- One hub for every free-running wheel under a tracked mower, 6,000 a year.
- Bearings: two sealed 6204 (20 x 47 x 14), one in each end. A 36 mm tube separates their inner rings, and the axle bolt clamps the stack, 64 long in all.
- As a roller it carries two pressed wheels, 3 mm thick with a 57.2 bore, welded on. Their facing sides must stand 42 apart, so that the track's guide lugs, 38 wide overall, run between them.
- As an idler it carries one 12 mm disc with a 60.3 bore, welded at the middle.
- Room: the lugs come in to a diameter of 76 between the roller's wheels.
- Load: up to 1,770 N radial on one roller and 1.9 kN on an idler, with knocks from the side.
- Wet soil and grit.

Both kinds of wheel can share a hub if its middle suits the disc and its ends suit the pressed wheels. I turn it from S355 tube, which welds well and already has most of the bore.

The middle is 60 mm in diameter and 42 long. It takes the disc, and its shoulders set the two pressed wheels at their spacing, with 2 mm beside the lugs on each side. Beyond them each end steps down to 57. The 60 mm body also stays 8 mm clear of the lugs' tips.

The seats are 46.97 mm, a light press on the bearing. That leaves a 5 mm wall around them. Welding would distort finished seats, so they are fine-bored afterwards.

One seat is 14 mm deep and the other 15. The shoulders are then 35 mm apart against the 36 mm tube, so the clamped stack never squeezes the balls endwise. A 41 mm bore leaves a shoulder 3 mm high behind each outer ring.

The model, in FreeCAD:

```python
"""Wheel hub. Serves rollers and idlers alike: a bearing seat in each end, and a step for each roller wheel."""

import FreeCAD as App
import Part
from FreeCAD import Vector

ROLLER_GAP = 42
BEARING_D, BEARING_W, BEARING_PRESS = 47, 14, 0.03  # 6204-2RS
BEARING_SEAT = BEARING_D - BEARING_PRESS
HUB_D, HUB_BORE, HUB_L, HUB_STEP = 60, 41, 64, 57
HUB_FLOAT = 1  # one seat is deeper than its bearing, so that the shoulders put no end load on the balls


def turned(*profile):
    """Revolves a profile of (radius, z) about z."""
    points = [Vector(r, 0, z) for r, z in profile]
    section = Part.Face(Part.makePolygon(points + points[:1]))
    return section.revolve(Vector(0, 0, 0), Vector(0, 0, 1), 360)


HUB_SEATS = (BEARING_W, BEARING_W + HUB_FLOAT)  # their depths, at +z and -z

end = HUB_L / 2
upper, lower = [[(HUB_D / 2, ROLLER_GAP / 2), (HUB_STEP / 2, ROLLER_GAP / 2), (HUB_STEP / 2, end - 1), (HUB_STEP / 2 - 1, end), (BEARING_SEAT / 2 + 0.5, end),
                 (BEARING_SEAT / 2, end - 0.5), (BEARING_SEAT / 2, end - depth), (HUB_BORE / 2, end - depth)] for depth in HUB_SEATS]
hub = turned(*upper, *[(r, -z) for r, z in reversed(lower)])

result = hub
Part.show(result)
```
